The body of an 11 kg pool robot, under chlorinated water and mostly shaded by covers, carries everything else; 30,000 a year. Measured from the floor (z), the middle plane (y) and mid-length (x), it holds roller lines of radius 46 at x ±172, z 46, each hung by two screws at x ±131 and ±142, y 0, z 62, on a hanger whose 16 × 8 mm head reaches z 95 above the axis; a brush of radius 32 at z 30, bearing screws at x ±24, y ±147; a motor box screwed at x ±26, y ±141.5, z 84; and two filter cartridges, 66 × 276 mm, at x ±82, fed from below through two bottom panels, which are screwed at x ±47 and ±106, y ±146, z 22. Each side carries a track pulley on a 23.2 mm bush at z 137, pulled by up to 264 N at y 177 and driven through its centre by a 16.2 mm pin, two guide wheels of 12.4 mm bore at x ±66, z 128, a side plate screwed at x ±131, z 52, and into the guide wheels' posts, and a cover screwed at x ±110, z 74, which passes on a 200 N lift.

So many axes must agree that one moulding should hold them all. ABS is tough enough and, in the shade, needs no better weathering. The shape is a tub whose floor folds up into a 34 mm radius tunnel over the brush and a 50 mm radius fender over each roller line, which leaves 2 mm and 4 mm of clearance. These arches are 3 mm thick and also stiffen the tub. The floor is open under both cartridges.

Posts for pulley, guide wheels and side plate stand straight out of the side walls, so one slide a side forms them. The pulley's post is 23 mm thick with an 18.2 mm bore for the pin. With its root at y 157, 264 N × 20 mm on 772 mm³ gives 6.8 MPa. Ribs behind it lead the pull into the wall. The motor box stands on four bosses tied by ribs to the tunnel and the walls. All screws form their own threads in cored holes.

The model, in build123d:

```python
"""Chassis. One tub with a fender over each roller and a tunnel for the active brush."""

import functools
import math
from build123d import *

WALL = 2.5  # usual moulded wall
DRAFT = 0.6  # least draft, degrees
PILOT_L = 3.3
ROLLER_X, ROLLER_Z = 172, 46
PULLEY_Z = 137
GUIDE_X = 66
GUIDE_Z = 128
WHEEL_TEETH, GEAR_TEETH = 18, 9
WHEEL_PITCH_R = 31
GEAR_PITCH_R = WHEEL_PITCH_R * GEAR_TEETH / WHEEL_TEETH
BRUSH_Z = ROLLER_Z - WHEEL_PITCH_R + GEAR_PITCH_R - 0.2  # its gear bears on the track
SUPPORT_W = 8
SUPPORT_SEAT_Z = 62
SUPPORT_SCREWS = (131, 142)
SUPPORT_HEAD = 16
SUPPORT_TOP = 95
BRUSH_FIN_R = 32
BLOCK_D = 22
BLOCK_SCREW = (24, 147)
HOLLOW_POST_D, HOLLOW_POST_BORE, HOLLOW_POST_OUT = 23, 18.2, 180  # carries the drive pulley
PLATE_BACK = 193.5
PLATE_EDGE = 197
PLATE_SCREW_X, PLATE_SCREW_Z = 131, 52
POST_D = 12
SIDE_OUT, SIDE_IN = 157, 153
FLOOR_Z, GUIDE_TOP, CHASSIS_TOP = 17, 120, 228
FENDER_R, FENDER_X, FENDER_LIP_Z, FENDER_BEAD, CHEEK_R = 50, 187, 94.5, 1.2, 34.5
BULKHEAD_X = 151.5
TUNNEL_R, TUNNEL_VENT_D, TUNNEL_VENT_Y = BRUSH_FIN_R + 2, 4, 110
BAY_X = (39.5, 113.5)  # openings under the cartridges
PANEL_SCREWS = [(47, 146), (106, 146)]
PANEL_SEAT_Z = 22
SHELL_SCREW = (110, 74)
CROWN = [(0, 262), (42, 261), (74, 257), (97, 248), (119, 232), (141, 208), (169, 166), (191, 126), (222, 56)]
CROWN_OUT, CROWN_NARROWS, CROWN_DROPS = 170, 0.08, 10
COVER_OUT, COVER_LEAN, SHOULDER_R = 164, 1.5, 18
NOSE_Z = 128
CHIN = [(128, 62), (145, 96), (161, NOSE_Z)]
LEDGE_OUT = 141.5
LEDGE_DEPTH = 4.4
FILTER_X = 82
FILTER_OUT = 135
TRAY_W = 66
BOX_Z = 84
BOX_MOUNT = (26, 141.5)
SIDE = Plane.XZ  # x along, y up, z out of the near side


def slope(angle):
    return math.tan(math.radians(angle))


def polar(r, angle, about=(0, 0)):
    return (about[0] + r * math.cos(math.radians(angle)), about[1] + r * math.sin(math.radians(angle)))


def both_sides(half):
    """The corners of a right half, bottom to top, with their mirror images: an anticlockwise outline."""
    return [*half, *[(-c[0], *c[1:]) for c in reversed(half) if c[0]]]


def rect(x0, x1, y0, y1, r=0):
    return [(x0, y0, r), (x1, y0, r), (x1, y1, r), (x0, y1, r)]


def centred(w, h, r=0, at=(0, 0)):
    return rect(at[0] - w / 2, at[0] + w / 2, at[1] - h / 2, at[1] + h / 2, r)


def four(x, y):
    return [(x, y), (-x, y), (-x, -y), (x, -y)]


def corners_of(corners):
    """Each corner's point and radius, and the directions of the sides before and after it."""
    points = [Vector(c[0], c[1]) for c in corners]
    for k, c in enumerate(corners):
        yield points[k], c[2] if len(c) > 2 else 0, (points[k] - points[k - 1]).normalized(), (points[(k + 1) % len(points)] - points[k]).normalized()


def inset(corners, by):
    """An anticlockwise outline moved inward, its radii following."""
    moved = []
    for point, r, before, after in corners_of(corners):
        point += Vector(-before.Y - after.Y, before.X + after.X) * (by / (1 + before.dot(after)))
        moved.append((point.X, point.Y, r and max(r - math.copysign(1, before.cross(after).Z) * by, 0.3)))
    return moved


def outline(corners):
    """A face from corners (x, y) or (x, y, radius)."""
    ends = []
    for point, r, before, after in corners_of(corners):
        half = math.acos(max(-1, min(1, before.dot(after)))) / 2
        crest = point + (after - before).normalized() * (r / math.cos(half) - r) if r else None
        ends.append((point - before * (r * math.tan(half)), crest, point + after * (r * math.tan(half))))
    edges = []
    for (start, crest, end), following in zip(ends, ends[1:] + ends[:1]):
        if crest is not None:
            edges.append(Edge.make_three_point_arc(start, crest, end))
        edges.append(Edge.make_line(end, following[0]))
    return Face(Wire(edges))


def blend(levels, plane=Plane.XY, mode=Mode.ADD):
    """A ruled loft through (corners, height) levels."""
    add(Solid.make_loft([(plane.offset(z) * outline(corners)).outer_wire() for corners, z in levels], ruled=True), mode=mode)


def pad(corners, z0, z1, draft=DRAFT, plane=Plane.XY, mode=Mode.ADD):
    """An outline at z0, extruded to z1 and narrowing by the draft."""
    if draft:
        blend([(corners, z0), (inset(corners, abs(z1 - z0) * slope(draft)), z1)], plane, mode)
    else:
        extrude(plane.offset(z0) * outline(corners), amount=z1 - z0, dir=plane.z_dir, mode=mode)


def pocket(corners, z0, z1, draft=DRAFT, plane=Plane.XY):
    pad(corners, z0, z1, draft, plane, Mode.SUBTRACT)


def turned(profile, places=((0, 0),), plane=Plane.XY, mode=Mode.ADD):
    """A profile of (r, z) corners, revolved at each place."""
    solid = Solid.revolve(Plane.XZ * outline(profile), 360, Axis.Z)
    add([plane * solid.moved(Pos(*place)) for place in places], mode=mode)


def boss(places, d, z0, z1, draft=DRAFT, plane=Plane.XY, mode=Mode.ADD, lead=0):
    """Round bosses of diameter d at z0, narrowing to z1, where lead is a chamfer."""
    r, back = d / 2 - abs(z1 - z0) * slope(draft), math.copysign(lead, z1 - z0)
    turned([(0, z0), (d / 2, z0), *([(r, z1 - back), (r - lead, z1)] if lead else [(r, z1)]), (0, z1)], places, plane, mode)


def hole(places, d, z0, z1, draft=0, plane=Plane.XY, lead=0):
    """Holes of diameter d at their mouth z0, narrowing to z1, with a lead-in."""
    r, way = d / 2 - abs(z1 - z0) * slope(draft), math.copysign(lead, z1 - z0)
    turned([(0, z0), *([(d / 2 + lead, z0), (d / 2, z0 + way)] if lead else [(d / 2, z0)]), (r, z1), (0, z1)], places, plane, Mode.SUBTRACT)


def pilot(places, d, z0, z1, plane=Plane.XY):
    """Cored holes for thread-forming screws: drafted, with a lead-in, and of size d where the thread bites."""
    hole(places, d + 0.15, z0, z1, DRAFT, plane, 0.3)


ALONG = Plane.YZ  # y across, z up, extruded along x


def cover_side(z):
    """How far out the cover's side stands at height z."""
    return COVER_OUT - (z - CHIN[1][1]) * slope(COVER_LEAN)


@functools.cache
def skin(depth=0.0, side_depth=None):
    """The cover's domed body, or the body that lies so deep inside it."""
    side_depth = depth if side_depth is None else side_depth
    foot, sections = CROWN[-1][1], []
    for y in (-CROWN_OUT, 0, CROWN_OUT):
        fall = abs(y) / CROWN_OUT
        half = [(x * (1 - CROWN_NARROWS * fall), z - CROWN_DROPS * fall * max(z - NOSE_Z, 0) / (CROWN[0][1] - NOSE_Z)) for x, z in CROWN]
        points = [Vector(x, y, z) for x, z in [(-x, z) for x, z in half[:0:-1]] + half]
        steps = [0.0]
        for a, b in zip(CROWN[:0:-1] + CROWN, (CROWN[:0:-1] + CROWN)[1:]):
            steps.append(steps[-1] + math.dist(a, b))
        curve = Edge.make_spline(points, parameters=steps)
        ways = [curve.tangent_at(p) for p in points]
        points = [p + Vector(w.Z, 0, -w.X) * depth for p, w in zip(points, ways)]
        sections.append(Wire([Edge.make_spline(points, parameters=steps), Edge.make_line(points[-1], points[0])]))
    with BuildPart() as body:
        add(Solid.make_loft(sections))
        pad(both_sides([(cover_side(z) - side_depth, z) for z in (foot + 2, 280)]), -250, 250, 0, ALONG, Mode.INTERSECT)
        fillet([e for e in body.edges() if e.bounding_box().size.Z > 100], SHOULDER_R - depth)
    return body.part


ENDS = (SIDE, Plane(origin=(0, 0, 0), x_dir=(-1, 0, 0), z_dir=(0, 1, 0)))  # toward the near and the far end
GUIDES = [(-GUIDE_X, GUIDE_Z), (GUIDE_X, GUIDE_Z)]
PLATE_SCREWS = [(-PLATE_SCREW_X, PLATE_SCREW_Z), (PLATE_SCREW_X, PLATE_SCREW_Z)]
PULLEY = [(0, PULLEY_Z)]
WIDTH = (-SIDE_OUT, SIDE_OUT)
FENDER_Z = ROLLER_Z + FENDER_R
TUNNEL_VENTS = [(0, -TUNNEL_VENT_Y), (0, TUNNEL_VENT_Y)]


def round_roller(r, angles):
    return [polar(r, angle, (ROLLER_X, ROLLER_Z)) for angle in angles]


def chassis_face(*steps):
    """A face from right-half points, where a list of two is an arc's middle and end; mirrored about x = 0."""
    edges, here = [], steps[0]
    for step in steps[1:]:
        edges.append(Edge.make_three_point_arc(here, *step) if isinstance(step, list) else Edge.make_line(here, step))
        here = step[1] if isinstance(step, list) else step
    return Face(Wire(edges + [e.mirror(Plane.YZ) for e in edges]))


def across(face, y0, y1, mode=Mode.ADD):
    """A side view, extruded across the robot."""
    extrude(SIDE.offset(y0) * face, amount=y1 - y0, dir=SIDE.z_dir, mode=mode)


def chassis_inside(grow=0.0):
    """Side view of the tub's room: front wall, arch over the roller, bulkhead."""
    r = FENDER_R + 3 - grow
    foot = BULKHEAD_X - 3.8 + grow
    return chassis_face((0, FLOOR_Z + 3 - grow), (ROLLER_X - r - 1.5, FLOOR_Z + 3 - grow), *round_roller(r, [179]), round_roller(r, [150, math.degrees(math.acos((foot - ROLLER_X) / r))]), (foot + 1.6, 240), (0, 240))


def tunnel(r, foot):
    return chassis_face((0, foot), (r + (BRUSH_Z - foot) * slope(1.5), foot), polar(r, 1.5, (0, BRUSH_Z)), [polar(r, 45, (0, BRUSH_Z)), (0, BRUSH_Z + r)])


top = FENDER_Z + 3
rise = math.degrees(math.acos((BULKHEAD_X - ROLLER_X) / (FENDER_R + 3)))
side = chassis_face((0, FLOOR_Z), (ROLLER_X - FENDER_R + 2, FLOOR_Z), *round_roller(CHEEK_R, [178]), round_roller(CHEEK_R, [130, 90]), (FENDER_X - 3, ROLLER_Z + CHEEK_R + 1), (FENDER_X - 0.2, FENDER_Z - 10), (FENDER_X, FENDER_LIP_Z), (FENDER_X - 0.05, top - 3), [(FENDER_X - 0.95, top - 0.9), (FENDER_X - 3.05, top)], (ROLLER_X, top), round_roller(FENDER_R + 3, [100, rise]), (BULKHEAD_X - 1.5, CHASSIS_TOP), (0, CHASSIS_TOP))
with BuildPart() as bead:  # round a fender's front and ends
    across(outline([(BULKHEAD_X - 2, FENDER_Z - 4), (FENDER_X - 0.6, FENDER_Z - 4), (FENDER_X - 0.8, top + FENDER_BEAD, 2.5), (BULKHEAD_X - 2, top + FENDER_BEAD)]), *WIDTH)
    pocket(rect(BULKHEAD_X - 9, FENDER_X - 6, 3.5 - SIDE_OUT, SIDE_OUT - 3.5, 2), top + 2, FENDER_Z - 5, 3)
with BuildPart() as cradle:  # for one end of the motor box: two posts, tied to the tunnel, to each other and to the wall
    (x, y), foot, wall = BOX_MOUNT, BRUSH_Z + 10, SIDE_OUT - 1
    blend([(centred(2 * reach, t, 0, (0, y)), z) for reach, t, z in ((x + 9, 3.4, foot), (x + 6, 2.5, BOX_Z))])
    blend([(centred(2 * reach, t, 0, (0, y)), z) for reach, t, z in ((x - 6.3, 2.5, BOX_Z), (x - 6.35, 2.4, BOX_Z + 4), (x - 8, 2.3, BOX_Z + 7))])  # a key between the box's ears
    for way in (1, -1):
        boss([(way * x, y)], 9.4, foot, BOX_Z)
        blend([(rect(way * x - t / 2, way * x + t / 2, start, wall), z) for start, t, z in ((y, 3.4, foot), (y + 0.5, 2.5, BOX_Z))])
        blend([(rect(way * x - t / 2, way * x + t / 2, start, wall), z) for start, t, z in ((y + 6.3, 2.5, BOX_Z), (y + 6.35, 2.4, BOX_Z + 4), (SIDE_IN + 1, 2.2, BOX_Z + 14))])  # a fence behind each ear
        blend([(rect(way * 13 - t / 2, way * 13 + t / 2, start, wall), z) for start, t, z in ((y, 3.8, BRUSH_Z + 30), (y + 0.3, 3.35, BOX_Z - 4), (y + 2.5, 3.3, BOX_Z - 2), (y + 3.5, 1.85, PULLEY_Z + 12), (SIDE_IN + 2, 1.3, PULLEY_Z + 38))])  # ribs behind the hollow post
with BuildPart() as bosses:  # for the two screws of a roller support
    boss([(x, 0) for x in SUPPORT_SCREWS], 9.4, top, SUPPORT_SEAT_Z)
with BuildPart() as hanger:  # those bosses, their rib, and a socket for the support's head
    add(bosses.part)
    pad(rect(ROLLER_X - FENDER_R - 2, SUPPORT_SCREWS[1], -1.6, 1.6), top, SUPPORT_SEAT_Z)
    pad(centred(SUPPORT_HEAD + 5, SUPPORT_W + 5, 2, (ROLLER_X, 0)), top, SUPPORT_TOP - 5)
    blend([(centred(SUPPORT_HEAD + more, SUPPORT_W + more, 0, (ROLLER_X, 0)), SUPPORT_TOP - down) for more, down in ((1.8, 5), (0.4, 4), (0.3, 0))], mode=Mode.SUBTRACT)
with BuildPart() as room:
    across(chassis_inside(), *WIDTH)
    pad(centred(400, 2 * SIDE_IN), FLOOR_Z, 245, -DRAFT, mode=Mode.INTERSECT)
    across(tunnel(TUNNEL_R + 3, 0), *WIDTH, mode=Mode.SUBTRACT)
    add([cradle.part, cradle.part.rotate(Axis.Z, 180)], mode=Mode.SUBTRACT)
with BuildPart() as bays:  # for the rollers and the active brush, open below
    across(chassis_face((0, 0), (210, 0), (210, FENDER_LIP_Z), (FENDER_X - 2.9, FENDER_LIP_Z), (FENDER_X - 3, FENDER_Z), (ROLLER_X, FENDER_Z), round_roller(FENDER_R, [135, 179]), (ROLLER_X - FENDER_R - 2, 5), (0, 5)), *WIDTH)
    across(tunnel(TUNNEL_R, 2), *WIDTH)
    pad(centred(440, 2 * SIDE_IN + 3.4), 0, 110, mode=Mode.INTERSECT)
    boss(four(*BLOCK_SCREW), 9.4, BRUSH_Z + 31, BRUSH_Z + 1.5, mode=Mode.SUBTRACT)
    add([hanger.part, hanger.part.rotate(Axis.Z, 180)], mode=Mode.SUBTRACT)
with BuildPart() as under_lids:
    add(skin(WALL + 0.5))
    pad(centred(400, 2 * LEDGE_OUT - 1), 100, 270, 0, mode=Mode.INTERSECT)
with BuildPart() as covered:  # bulkheads and side walls end 0.5 under the cover, so that the pump draws through the intakes
    pad(centred(320, 330), 120, 240, 0)
    add([skin(LEDGE_DEPTH + 0.5, WALL + 0.5), under_lids.part], mode=Mode.SUBTRACT)
with BuildPart() as chassis:
    across(side, *WIDTH)
    add([bead.part, bead.part.rotate(Axis.Z, 180)])
    add([bosses.part, bosses.part.rotate(Axis.Z, 180)])  # the outer ones stand within the cheeks' radius
    for cut in (room, bays, covered):
        add(cut.part, mode=Mode.SUBTRACT)
    for way in (1, -1):
        pocket(rect(*sorted(way * x for x in BAY_X), -SIDE_IN + 0.1, SIDE_IN - 0.1), FLOOR_Z - 1, FLOOR_Z + 4, 0)
    with BuildPart() as corner:  # ribs that lead a cartridge in and guide it, and bosses for a bottom panel
        inner, outer = FILTER_X - TRAY_W / 2 - 0.3, FILTER_X + TRAY_W / 2 + 0.3
        pad(rect(inner - 3.4, inner, FILTER_OUT - 5, SIDE_IN + 2.8), PANEL_SEAT_Z, GUIDE_TOP)
        pad(rect(outer, outer + 3.4, FILTER_OUT - 5, SIDE_IN + 2.8), FLOOR_Z + 2, GUIDE_TOP)
        for x in (FILTER_X - 24, PANEL_SCREWS[1][0]):
            blend([(rect(x - t / 2, x + t / 2, start, SIDE_IN + 2.8), z) for start, t, z in ((FILTER_OUT + 2.8, 3.8, PANEL_SEAT_Z), (FILTER_OUT + 3.8, 1.8, GUIDE_TOP), (SIDE_IN + 2, 1.2, GUIDE_TOP + 28))])
        boss(PANEL_SCREWS, 8.6, PANEL_SEAT_Z, PANEL_SEAT_Z + 16)
        pilot(PANEL_SCREWS, PILOT_L, PANEL_SEAT_Z, PANEL_SEAT_Z + 14)
    half = [corner.part, corner.part.mirror(Plane.XZ)]
    add(half + [part.rotate(Axis.Z, 180) for part in half])
    pilot(four(*BOX_MOUNT), PILOT_L, BOX_Z, BOX_Z - 24)
    pilot(four(*BLOCK_SCREW), PILOT_L, BRUSH_Z + 1.5, BRUSH_Z + 19)
    for x, depth in zip(SUPPORT_SCREWS, (13, 22)):
        pilot([(x, 0), (-x, 0)], PILOT_L, SUPPORT_SEAT_Z, SUPPORT_SEAT_Z + depth)
    hole(TUNNEL_VENTS, TUNNEL_VENT_D, BRUSH_Z + TUNNEL_R - 1, BRUSH_Z + TUNNEL_R + 4)  # they let the tunnel's air out
    for plane in ENDS:
        boss(GUIDES, POST_D + 0.1, SIDE_OUT - 1, PLATE_BACK - WALL, plane=plane, lead=0.8)
        boss(PLATE_SCREWS, 11.2, SIDE_OUT - 1, PLATE_EDGE, plane=plane, lead=0.5)
        boss(PULLEY, HOLLOW_POST_D, SIDE_OUT - 1, HOLLOW_POST_OUT, plane=plane, lead=0.5)
        shell_screws = [(-SHELL_SCREW[0], SHELL_SCREW[1]), SHELL_SCREW]
        shell_seat = cover_side(SHELL_SCREW[1]) - WALL - 0.12
        boss(shell_screws, 9.4, SIDE_OUT - 1, shell_seat, 1, plane)
        hole(GUIDES, PILOT_L, PLATE_BACK - WALL, SIDE_OUT + 1, plane=plane, lead=0.4)
        hole(PLATE_SCREWS, PILOT_L, PLATE_EDGE, SIDE_OUT + 4, plane=plane, lead=0.4)
        hole(shell_screws, PILOT_L, shell_seat, SIDE_IN - 1, plane=plane, lead=0.4)
        hole(PULLEY, HOLLOW_POST_BORE, HOLLOW_POST_OUT, SIDE_IN - 1, DRAFT, plane, 0.5)
        pocket(rect(-BLOCK_D / 2 - 0.2, BLOCK_D / 2 + 0.2, -10, BRUSH_Z + BLOCK_D / 2 + 0.1, BLOCK_D / 2), SIDE_IN, SIDE_OUT + 1, 0, plane)

result = chassis.part
```
